- One of two equal lengths that form a driven earth electrode. Datum: its lower end face.
- Below: a hardened tip or another rod bears on the datum. The tip has 5/8-11 UNC 2B thread from 4 to 22.5 mm above it and reaches 16.5 mm below it.
- At a joint: a sleeve with the same thread reaches 28 mm along the rod from the meeting faces, then a 16.2 mm counterbore to 30 mm.
- Above: a driving stud with a flat 12.5 mm end adds 55 mm of height.
- Clamps and weld moulds need a shank of 14.10 to 14.35 mm.
- Two rods and the tip must reach 2.0 m deep with the top 150 mm free. The struck face may start no higher than 1.4 m.
- Blows of 30 kN, a pull of 6.7 kN, and 10 kA for 1 s with under 300 K rise.
- Buried for 30 years, tied to copper; protection to UL 467.
- 100,000 a year.

Depth asks for at least 1067 mm a rod, and striking height allows at most 1328 mm. I take 1200 mm.

The core is cold-drawn S355 for the hammer, under 0.254 mm of bonded copper for the soil and the current. The bar comes ready bonded and is straightened, cut and chamfered. At 14.29 mm it fits the clamps and also lies within the thread's 2A pitch diameter, so both threads can be rolled. Cutting them would go through the copper.

Each thread is 29 mm long, 1 mm more than the sleeve's thread can take, so the end faces meet before the run-outs jam. The faces are flat and 12.5 mm across, just under the thread's root, and carry 30,000/123 = 244 MPa against the 450 MPa yield I order. Both ends are alike, so the rod fits either way up.

The model, in OpenSCAD:

```openscad
// Rod. Core and skin as one bar, alike at both ends; rolling raises the threads above the shank.

$fn = 96;

THREAD_D = 15.875;
SHANK_D = 14.29;  // 9/16 inch, of rod and stud: within the 2A pitch diameter, 14.20 to 14.34, so it rolls to gauge
THREAD_L = 29;  // full thread, rolled on each rod end and on the stud
END_D = 12.5;  // flat end faces that butt, just under the thread's root
ROD_L = 1200;
END_CHAMFER = (THREAD_D - END_D) / 2;

module rod() {
    rotate_extrude()
        polygon([
            [0, 0],
            [END_D / 2, 0],
            [THREAD_D / 2, END_CHAMFER],
            [THREAD_D / 2, THREAD_L],
            [SHANK_D / 2, THREAD_L],
            [SHANK_D / 2, ROD_L - THREAD_L],
            [THREAD_D / 2, ROD_L - THREAD_L],
            [THREAD_D / 2, ROD_L - END_CHAMFER],
            [END_D / 2, ROD_L],
            [0, ROD_L]
        ]);
}

rod();
```
